Job: the plug by which a toy's drawing arm is put on and, when tugged, comes off. It sits on a lever and holds a strong magnet that must never get out.

Measure from the plug's inner face, outward along its axis. The lever ends in a disc 13.1 mm across and 3 mm thick, with a notch 1.56 mm wide and 0.9 mm deep on top. The magnet is 10 mm across and 2.8 mm thick, with a nose 7 mm across and 1.2 mm long that must end flush at 7 mm.

The arm's socket covers 0 to 7 mm. Its bore is 15.5 mm at the mouth and 15.35 mm at the floor. It has a 1.5 mm groove on top, centred 7.45 mm from the axis and 6.7 mm long, and below a slot right through its wall, 1.5 mm wide and 3.8 mm long. Its floor has two V notches, left and right, 5.95 to 7.25 mm from the axis, 2.4 mm wide, 1.4 mm deep, flanks at 30°.

The magnets pull with about 9 N. We need 200,000 a year.

Keeping the magnet in comes first. The cup is loaded from its inner face: the magnet drops into a 10.08 mm pocket and stops behind a 1.2 mm lip, whose 7.1 mm hole passes only the nose. The lever's disc then fills the 3 mm seat behind it and is bonded, so there is no way out.

A tapered key in that seat, 1.6 mm wide at its root, wedges into the disc's notch and fixes the angle.

Outside, the cup is 15.3 mm across and drafted like the socket, so it slides in freely. Two splines, 6.4 mm long on top and 3.5 mm below, match the groove and the slot. Upside down, the long one meets the short slot and the arm won't go home. Two wedges on the front face, 1.2 mm high, enter the V notches, where the magnets' pull takes out the roll play. At the notches' own width of 2.4 mm, faces and flanks would meet together, and a wedge moulded narrow or a magnet's nose that stands proud would leave play. So the wedges are 2.6 mm wide at the root, and their flanks seat while the faces are still 0.17 mm apart. Across that gap the magnets pull a little less hard. ABS is injection moulded with its parting at the open end.

CAD program (CadQuery, mm):

```python
"""Small cup. The plug on the lever. Its splines let the arm on one way up only; the magnets draw its wedges into the socket's notches.

z runs outward from the inner face, and +y is the plug's top.
"""

import math
import cadquery as cq

DRAFT = 0.6
LEAD_IN = 0.4
SMALL_CUP_D = 15.3
LEVER_DISC_D = 13.1
DISC_T, CUP_WEB, MAGNET_D, MAGNET_T, NOSE_D = 3, 1.2, 10, 2.8, 7  # stepped magnets
KEY_W, LUG_W, LUG_H, LUG_FLANK, LUG_R = 1.6, 2.6, 1.2, 30, (6.1, 7.1)  # wedges wider than their 2.4 notches, so that the flanks seat first
SPLINE_D, SPLINE_R, SPLINES = 1.2, 7.45, ((1, 6.4), (-1, 3.5))  # side and length


def tan(a):
    return math.tan(math.radians(a))


CUP_L = DISC_T + MAGNET_T + CUP_WEB


def turned(points):
    """A solid of revolution about z through (radius, z) points."""
    return cq.Workplane("XZ").polyline(points).close().revolve(360, (0, 0), (0, 1))


def post(d, z0, z1, draft=DRAFT, tip=0):
    """A round post, d across at z0, that narrows toward z1; tip chamfers that end."""
    r, back = d / 2 - abs(z1 - z0) * tan(draft), math.copysign(tip, z0 - z1)
    return turned([(0, z0), (d / 2, z0), *([(r + tip * tan(draft), z1 + back)] if tip else []), (r - tip, z1), (0, z1)])


def bore(d, mouth, end, lead=LEAD_IN, draft=0):
    """A hole, d across at its end, with a lead-in at its mouth."""
    r = d / 2 + abs(end - mouth) * tan(draft)
    return turned([(0, mouth), (r + lead, mouth), (r, mouth + math.copysign(lead, end - mouth)), (d / 2, end), (0, end)])


def block(x0, x1, y0, y1, z0, z1, draft=DRAFT):
    """A block of these sizes at z0 that narrows toward z1."""
    e = abs(z1 - z0) * tan(draft)
    return (
        cq.Workplane("XY", origin=((x0 + x1) / 2, (y0 + y1) / 2, z0))
        .rect(x1 - x0, y1 - y0)
        .workplane(offset=z1 - z0)
        .rect(x1 - x0 - 2 * e, y1 - y0 - 2 * e)
        .loft(ruled=True)
    )


def magnet_seat(disc_d):
    """The room in a cup, from z = 0: the seat of the lever's disc with its key, the magnet's pocket and the hole in its lip."""
    return (
        bore(disc_d + 0.04, 0, DISC_T, 0.2, DRAFT)
        .union(bore(MAGNET_D + 0.08, DISC_T, DISC_T + MAGNET_T, 0.3, DRAFT))
        .union(post(NOSE_D + 0.1, 0, CUP_L, 0))
        .cut(block(-KEY_W / 2, KEY_W / 2, disc_d / 2 - 0.8, disc_d / 2 + 0.5, DISC_T, 0))
    )


def wedges(root, height, r0, r1):
    """Two opposite wedges on the face at z = root, from r0 out to r1."""
    tip = LUG_W / 2 - abs(height) * tan(LUG_FLANK)
    return (
        cq.Workplane("YZ")
        .workplane(offset=r0)
        .polyline([(-LUG_W / 2, root), (LUG_W / 2, root), (tip, root + height), (-tip, root + height)])
        .close()
        .extrude(r1 - r0)
        .mirror("YZ", union=True)
    )


cup = post(SMALL_CUP_D, 0, CUP_L, tip=0.3)
for k, length in SPLINES:
    cup = cup.union(post(SPLINE_D, 0, length).translate((0, k * SPLINE_R, 0)))
cup = cup.union(wedges(CUP_L, LUG_H, *LUG_R))
cup = cup.cut(magnet_seat(LEVER_DISC_D))

result = cup
```
